Between a robot's round tool adapter and the two beams of its carton gripper goes one plate that carries the whole gripper. From the tool axis: the adapter above is 196 mm across, with four M10 threads on a 160 mm circle at 45°. Its own six screws sit on an 80 mm circle with 15 mm counterbores, and a driver must reach them from below. The beams, 40 mm wide, lie below along x at y = ±105 and take M8 screws at x = ±90. A small post with an M6 stud stands on top at x = 106, y = 110. The load is 80 kg, with up to 1,000 N m of tilting and 280 N m of twist if the gripper jams. 300 a year.

Tilting is the hard case: 1,000 N m on beams 210 mm apart is 4.8 kN a side, and it bends the plate over the 48 mm between beam and adapter screws. At the adapter screws 208 mm of width remains. In 15 mm plate that gives 4,760 × 48 / (208 × 15² / 6) ≈ 29 MPa, low for 6061-T6, and the plate stays stiff. Aluminium keeps it to 2 kg of the payload.

The outline is 230 × 250 mm with 10 mm corners, flush with the beams' outer sides and just wide enough for the post's thread. A 100 mm hole in the middle clears the adapter's counterbores, which reach 95 mm, so the gripper comes off the robot without being taken apart.

The laser cuts outline and middle hole; the screw holes are drilled in a jig.

The model, in build123d:

```python
"""Gripper plate."""

import functools
import math
from collections import namedtuple
from build123d import *

PEDESTAL_H = 800
LOWER_ARM = 870
GAUGE_PIN = 6
PITCH_GAUGE_AT = (-62, 0)
EDGE = 0.5  # chamfer on turned edges
LEAD_IN = 1  # chamfer at the mouth of a milled seat
COARSE = {3: 0.5, 4: 0.7, 5: 0.8, 6: 1, 8: 1.25, 10: 1.5, 12: 1.75, 16: 2, 20: 2.5}
CLEARANCE = {3: 3.4, 4: 4.5, 5: 5.5, 6: 6.6, 8: 9, 10: 11, 12: 13.5, 16: 17.5, 20: 22}
Bolts = namedtuple("Bolts", "n pcd m start", defaults=(0,))
Ring = namedtuple("Ring", "d od b")
Reducer = namedtuple("Reducer", "pilot flange seat head length out bore case carrier ratio")
SHOULDER_RV = Reducer(250, 295, 36, 71, 125, 215, 36, Bolts(16, 272, 12, 11.25), Bolts(12, 164, 16, 15), 141)
ELBOW_RV = Reducer(200, 238, 30, 58, 104, 170, 36, Bolts(12, 219, 10, 15), Bolts(12, 130, 12, 15), 139)
DOG_POCKET = (97, 49)  # width, and height above the pivot; further up it opens at 45 degrees
DOG_T, DOG_L, DOG_LEAN, DOG_RADII = 25, 172, 22, (48, 30, 12)  # radii: foot, waist, tip
DOG_SLEEVE = Ring(21, 30, 27)
PANEL_W = 240
PANEL_H = 160
PANEL_T = 4
PANEL_SCREWS = [(x, y) for x in (-110, 0, 110) for y in (-71, 71)]
Socket = namedtuple("Socket", "at cut pitch")
POWER_SOCKET, SIGNAL_SOCKET = SOCKETS = Socket((-76, 0), (35, 112), (32, 130)), Socket((-28, 0), (30, 58), (30, 76))  # power: housing size 24 B
LOBE = (250, 303, 72)
LOBE_BOLTS = Bolts(3, 118, 6, 90)
BRACKET_SCREWS = [(-112, -156), (-72, -177)]
HUB_COVER_T = 3
SHOULDER_DISH, ELBOW_DISH = 216, 168
HUB_COVER_RIM = 32
WINDOWS = (275, 610)
RAIL_W = 96
RAIL_SCREWS = [(x, z) for z in WINDOWS for x in (-34, 34)]
CLAMPS, RAIL_CLIPS = (220, 565), [(-34, 330), (-34, 535)]
SADDLE_PITCH = 66
SADDLE_SCREW = 5
RAIL_T = 6  # of every plate that a saddle or a clip is screwed to
WRIST_CLIP = (0, 62)
HOSE_POST_AT = (106, 110)
WRIST_R = 102
FAR_CHEEK = [(0, 0, WRIST_R), (-64, -142, 16), (64, -142, 16)]
BELT_COVER_SCREWS = [(s * x, z) for x, z in ((36, 82), (88, 10), (68, -62), (56, -144)) for s in (1, -1)]
BELT_COVER_T, WRIST_CAP_D, WRIST_CAP_T, WRIST_CAP_BOLTS = 5, 172, 2, Bolts(4, 158, 4, 45)
ADAPTER_BOLTS = Bolts(4, 160, 10, 45)
TOP_PLATE = (230, 250, 15)
BEAM_Y = 105
SECTION_X = 170
YOKE_SCREW_X = 80
JAW_W = 325
JAW_T = 12
JAW_BOTTOM = -400
SENSORS, LIP_SCREWS = [(x, -322) for x in (-68, 68)], [(x, -362) for x in (-118, 118)]
JAW_SLOT, JAW_SLOTS = (56, 12, 5), [(x, -70) for x in (-95, 95)]
PAD = (290, 150, 4)
SHELF = (130, 250, 6)
PEDESTAL_TOP = (640, 25)
PEDESTAL_FOOT = (800, 20)
LEG = 100
LEG_PITCH = 500
PEDESTAL_SEAT = (510, 23)  # width and thickness of the band that is faced for the base after welding
PEDESTAL_RIM = 1  # chamfer round top and foot; so much is left where the top is faced
LEG_L = PEDESTAL_H - PEDESTAL_SEAT[1] - PEDESTAL_FOOT[1]
SIDE_PANEL_T = 3
Seat = namedtuple("Seat", "d z at mouth top lead", defaults=((0, 0), None, 8, LEAD_IN))  # a round cut down to z; mouth: where its lead-in lies
Boss = namedtuple("Boss", "d around z top")  # a pilot left standing in a round cut, with a lead-in at z = 0
Flat = namedtuple("Flat", "at w h r z top", defaults=(8,))  # a rounded rectangle cut down to z
Rim = namedtuple("Rim", "d z size", defaults=(LEAD_IN,))  # a chamfer round a cast boss that is faced at z
Groove = namedtuple("Groove", "d z width at root", defaults=((0, 0), 0))  # in a bore; with a root, round a pilot
Holes = namedtuple("Holes", "at d depth kind z thread pitch", defaults=("drill", 0, 0, 0))  # kind: drill, flat, ream, bottom ream or tap
Face_ = namedtuple("Face_", "plane cuts")


def top(z, x=0, y=0):
    return Plane((x, y, z), (1, 0, 0), (0, 0, 1))


def polar(r, angle, at=(0, 0)):
    return at[0] + r * math.cos(math.radians(angle)), at[1] + r * math.sin(math.radians(angle))


def circle_of(bolts, at=(0, 0)):
    return [polar(bolts.pcd / 2, bolts.start + k * 360 / bolts.n, at) for k in range(bolts.n)]


def grid(w, h, at=(0, 0)):
    return [(at[0] + i * w / 2, at[1] + j * h / 2) for i in (-1, 1) for j in (-1, 1)]


def tapped(at, m, thread, z=0, pitch=0, depth=0):
    pitch = pitch or COARSE[m]
    return Holes(at, m, depth or thread + 3 * pitch, "tap", z, thread, pitch)


def tapped_through(at, m, thick, z=0, pitch=0):
    return tapped(at, m, thick + 2 * (pitch or COARSE[m]), z, pitch)


def clear(at, m, depth, z=0):
    return Holes(at, CLEARANCE[m], depth + 1, "drill", z)


def tap_drill(holes):
    return round((holes.d - holes.pitch) * 20 + 0.01) / 20


def revolved(points, plane=Plane.XY, rim=0):
    """The solid that an outline of (radius, z) sweeps about the plane's z axis; rim rounds its outermost corners."""
    with BuildPart() as solid:
        with BuildSketch(Plane(plane.origin, plane.x_dir, -plane.y_dir)) as half:
            with BuildLine():
                Polyline(points, close=True)
            make_face()
            if rim:
                fillet(half.vertices().group_by(Axis.X)[-1], rim)
        revolve(axis=Axis(plane.origin, plane.z_dir))
    return solid.part


def disc(d, z0, z1, bore=0, plane=Plane.XY):
    return revolved([(bore / 2, z0), (d / 2, z0), (d / 2, z1), (bore / 2, z1)], plane)


def cutter(cut):
    """What a cut removes, and the places where it does."""
    if isinstance(cut, Seat):
        r = cut.d / 2
        wall = [(r, cut.top)] if cut.mouth is None else [(r, cut.mouth - cut.lead), (r + cut.lead, cut.mouth), (r + cut.lead, cut.top)]
        return revolved([(0, cut.z), (r, cut.z), *wall, (0, cut.top)]), [cut.at]
    if isinstance(cut, Boss):
        r, big = cut.d / 2, cut.around / 2
        return revolved([(r, cut.z), (big, cut.z), (big, cut.top), (r - EDGE, cut.top), (r - EDGE, 0), (r, -EDGE)]), [(0, 0)]
    if isinstance(cut, Rim):
        r = cut.d / 2
        return revolved([(r - cut.size - 1, cut.z + 1), (r + 1, cut.z - cut.size - 1), (r + cut.size + 3, cut.z + 1)]), [(0, 0)]
    if isinstance(cut, Groove):
        return disc(cut.d, cut.z, cut.z + cut.width, cut.root), [cut.at]
    if isinstance(cut, Flat):
        with BuildPart() as pocket:
            with BuildSketch(top(cut.z)):
                SlotOverall(cut.w, cut.h) if 2 * cut.r == cut.h else SlotOverall(cut.h, cut.w, rotation=90) if 2 * cut.r == cut.w else RectangleRounded(cut.w,
                    cut.h, cut.r)
            extrude(amount=cut.top - cut.z)
        return pocket.part, [cut.at]
    r, floor, mouth = cut.d / 2, cut.z - cut.depth, cut.z + 6
    if cut.kind == "tap":
        core = tap_drill(cut) / 2
        wall = [(0, floor - 0.364 * core), (core, floor), (core, cut.z - cut.thread), (r, cut.z - cut.thread)]
    elif cut.kind == "ream":  # the reamer stops 1 short of the drill
        wall = [(0, floor - 0.364 * (r - 0.15)), (r - 0.15, floor), (r - 0.15, floor + 1), (r, floor + 1)]
    else:
        wall = [(0, floor - {"flat": 0, "bottom ream": 0.6}.get(cut.kind, 0.364) * r), (r, floor)]
    return revolved([*wall, (r, mouth), (0, mouth)]), cut.at


def machine(faces):
    """Takes the seats and holes of each face out of the part that is being built."""
    tools = [plane.location * Pos(*at) * tool for plane, cuts in faces for tool, spots in map(cutter, cuts) for at in spots]
    if tools:
        add(tools, mode=Mode.SUBTRACT)


def belt(circles, inset=0):
    """The outline that a belt makes round circles (x, y, radius), anticlockwise; it runs inside those with a negative radius."""
    wheels, runs = [(Vector(x, y), r - inset) for x, y, r in circles], []
    for (a, r), (b, s) in zip(wheels, wheels[1:] + wheels[:1]):
        out = (b - a).normalized().rotate(Axis.Z, -math.degrees(math.acos((r - s) / (b - a).length)))
        runs.append((a + out * r, b + out * s, out.rotate(Axis.Z, 90)))
    return Face(Wire([e for (p, q, way), (then, _, _) in zip(runs, runs[1:] + runs[:1]) for e in (Edge.make_line(p, q), Edge.make_tangent_arc(q, way, then))]))


def box_of(x0, x1, y0, y1, r):
    return [(x1 - r, y0 + r, r), (x1 - r, y1 - r, r), (x0 + r, y1 - r, r), (x0 + r, y0 + r, r)]


HUBS = [(0, SHOULDER_RV, SHOULDER_DISH, 6), (LOWER_ARM, ELBOW_RV, ELBOW_DISH, 4)]  # height, reducer, dish, screws in its cover
hub_cover_bolts = lambda dish, n: Bolts(n, dish + HUB_COVER_RIM / 2, 5, 180 / n)
Plate = namedtuple("Plate", "outline t holes windows taps rims", defaults=((), (), (), ()))  # rims: chamfers of outline and windows, below and above


def oblong(w, h, r, at=(0, 0)):
    return box_of(at[0] - w / 2, at[0] + w / 2, at[1] - h / 2, at[1] + h / 2, r)


def plate_face(plate):
    """What the laser cuts; an outline that is one number is a disc of that diameter."""
    outline, windows = belt(plate.outline) if isinstance(plate.outline, list) else None, [belt(w) for w in plate.windows]
    with BuildSketch() as flat:
        add(outline) if outline else Circle(plate.outline / 2)
        for d, spots in plate.holes:
            with Locations(*spots):
                Circle(d / 2, mode=Mode.SUBTRACT)
        if windows:
            add(windows, mode=Mode.SUBTRACT)
    return flat.face()


def plate_taps(plate):
    return [Face_(top(plate.t), [tapped_through(spots, m, plate.t, pitch=fine[0] if fine else 0) for m, spots, *fine in plate.taps])]


def flat_plate(plate, faces=()):
    with BuildPart() as part:
        extrude(plate_face(plate), plate.t, dir=(0, 0, 1))
        for side, size in zip((0, -1), plate.rims):
            chamfer([e for wire in part.faces().sort_by(Axis.Z)[side].wires() if len(wire.edges()) > 1 for e in wire.edges()], size)
        machine([*plate_taps(plate), *faces])
    return part.part


saddle_screws = lambda at: [(at[0] + s * SADDLE_PITCH / 2, at[1]) for s in (-1, 1)]
HATCH, HATCH_W, HATCH_SCREWS, HATCH_T = (50, 0), 74, grid(88, 88), 4
HATCH_COVER = 100
GASKET_T = 1
BOARD_AT = (0, 10)
BOARD_SCREWS = grid(60, 40)
BATTERY_AT, BATTERY_SCREWS = (0, -26), [(-31, 0), (31, 0)]
shifted = lambda points, by: [(x + by[0], y + by[1]) for x, y in points]
BRACKET_CLAMP, BRACKET_CLIP = (-96, -252), (-96, -306)
BEAM_SCREWS = [(s * SECTION_X + k * YOKE_SCREW_X, y) for s in (-1, 1) for k in (-1, 1) for y in (-BEAM_Y, BEAM_Y)]
SHELF_SCREWS = grid(96, 50)
JAW_TOP, JAW_SHOULDER = 30, -22
JAW_OUTLINE = [(JAW_W / 2 - 4, JAW_BOTTOM + 4, 4), (JAW_W / 2 - 6, JAW_SHOULDER - 44, 6), (JAW_W / 2 - 36, JAW_SHOULDER - 6, 6), (94, JAW_SHOULDER + 8, -8),
               (80, JAW_TOP - 6, 6),
               (-80, JAW_TOP - 6, 6), (-94, JAW_SHOULDER + 8, -8), (36 - JAW_W / 2, JAW_SHOULDER - 6, 6), (6 - JAW_W / 2, JAW_SHOULDER - 44, 6),
               (4 - JAW_W / 2, JAW_BOTTOM + 4, 4)]
DOG_WAIST = polar(DOG_POCKET[0] / 2 + DOG_RADII[1], DOG_LEAN, polar(DOG_POCKET[1], 90 + DOG_LEAN))  # leaning, its flank lies on the pocket's wall
DOG_OUTLINE = [(0, 0, DOG_RADII[0]), (*DOG_WAIST, -DOG_RADII[1]), (0, DOG_L, DOG_RADII[2]), (-DOG_WAIST[0], DOG_WAIST[1], -DOG_RADII[1])]
ANCHOR_HOLE, ANCHORS = 26, grid(710, 710) + [polar(355, a) for a in range(0, 360, 90)]
PLATES = {
    "pedestal top": Plate(oblong(PEDESTAL_TOP[0], PEDESTAL_TOP[0], 45), PEDESTAL_TOP[1],
                          rims=(PEDESTAL_RIM, PEDESTAL_RIM + PEDESTAL_TOP[1] - PEDESTAL_SEAT[1])),
    "pedestal foot": Plate(oblong(PEDESTAL_FOOT[0], PEDESTAL_FOOT[0], 30), PEDESTAL_FOOT[1],
                           [(ANCHOR_HOLE, ANCHORS)], [oblong(400, 400, 40)], rims=(PEDESTAL_RIM,) * 2),
    "pedestal panel": Plate(oblong(LEG_PITCH - LEG, LEG_L - LEG, 2), SIDE_PANEL_T),
    "connector plate": Plate(oblong(PANEL_W, PANEL_H, 6), PANEL_T, [(6.6, PANEL_SCREWS)],
                             [*(oblong(*s.cut, 3, s.at) for s in SOCKETS), oblong(HATCH_W, HATCH_W, 4, HATCH)],
                             [(4, [p for s in SOCKETS for p in grid(*s.pitch, s.at)] + shifted(HATCH_SCREWS, HATCH))]),
    "battery gasket": Plate(oblong(HATCH_COVER, HATCH_COVER, 5), GASKET_T, [(4.5, HATCH_SCREWS)], [oblong(HATCH_W, HATCH_W, 4)]),
    "battery cover": Plate(oblong(HATCH_COVER, HATCH_COVER, 5), HATCH_T, [(4.5, HATCH_SCREWS)], (),
                           [(3, shifted(BOARD_SCREWS, BOARD_AT) + shifted(BATTERY_SCREWS, BATTERY_AT))]),
    "conduit bracket": Plate([(*BRACKET_SCREWS[0], 11), (BRACKET_CLIP[0] - 10, BRACKET_CLIP[1], 11), (BRACKET_CLIP[0] + 10, BRACKET_CLIP[1], 11),
                              (*BRACKET_SCREWS[1], 11)], RAIL_T, [(9, BRACKET_SCREWS)], (),
                             [(SADDLE_SCREW, [(BRACKET_CLAMP[0], BRACKET_CLAMP[1] + s * SADDLE_PITCH / 2) for s in (1, -1)]), (6, [BRACKET_CLIP])]),
    "swivel dog": Plate(DOG_OUTLINE, DOG_T, [(DOG_SLEEVE.od + 0.6, [(0, 0)])]),
    "lobe cap": Plate(2 * LOBE[2] - 8, HUB_COVER_T, [(6.6, circle_of(LOBE_BOLTS))]),
    "shoulder cover": Plate(SHOULDER_DISH + HUB_COVER_RIM, HUB_COVER_T, [(5.5, circle_of(hub_cover_bolts(*HUBS[0][2:])))]),
    "elbow cover": Plate(ELBOW_DISH + HUB_COVER_RIM, HUB_COVER_T, [(5.5, circle_of(hub_cover_bolts(*HUBS[1][2:])))]),
    "conduit rail": Plate(box_of(-RAIL_W / 2, RAIL_W / 2, CLAMPS[0] - 22, WINDOWS[1] + RAIL_W / 2, 22), RAIL_T, [(6.6, RAIL_SCREWS)], (),
                          [(SADDLE_SCREW, [p for z in CLAMPS for p in saddle_screws((0, z))]), (6, RAIL_CLIPS)], rims=(EDGE, EDGE)),
    "wrist cap": Plate(WRIST_CAP_D, WRIST_CAP_T, [(4.5, circle_of(WRIST_CAP_BOLTS)), (20, [(0, 0)])]),
    "wrist belt cover": Plate([(x, z, r - 2) for x, z, r in FAR_CHEEK], BELT_COVER_T,
                              [(5.5, BELT_COVER_SCREWS), (6.6, [WRIST_CLIP]), (GAUGE_PIN + 2, [(-PITCH_GAUGE_AT[0], 0)])]),
    "gripper plate": Plate(oblong(*TOP_PLATE[:2], 10), TOP_PLATE[2], [(100, [(0, 0)])]),
    "gripper shelf": Plate(oblong(*SHELF[:2], 6), SHELF[2], [(9, [(0, -BEAM_Y), (0, BEAM_Y)])], (), [(5, SHELF_SCREWS)]),
    "jaw plate": Plate(JAW_OUTLINE, JAW_T, (), [oblong(*JAW_SLOT, at) for at in JAW_SLOTS], [(5, LIP_SCREWS), (18, SENSORS, 1)], rims=(EDGE, EDGE)),
    "jaw pad": Plate(oblong(*PAD[:2], 10), PAD[2])}
GRIPPER_PLATE_HOLES = [Face_(top(TOP_PLATE[2]),
    [clear([p for p in BEAM_SCREWS if abs(p[0]) < SECTION_X], 8, TOP_PLATE[2]), clear(circle_of(ADAPTER_BOLTS), ADAPTER_BOLTS.m, TOP_PLATE[2]),
     tapped_through([HOSE_POST_AT], 6, TOP_PLATE[2])])]


@functools.cache
def make_gripper_plate():
    with BuildPart() as plate:
        add(flat_plate(PLATES["gripper plate"]))
        machine(GRIPPER_PLATE_HOLES)
    return plate.part


result = make_gripper_plate()
```
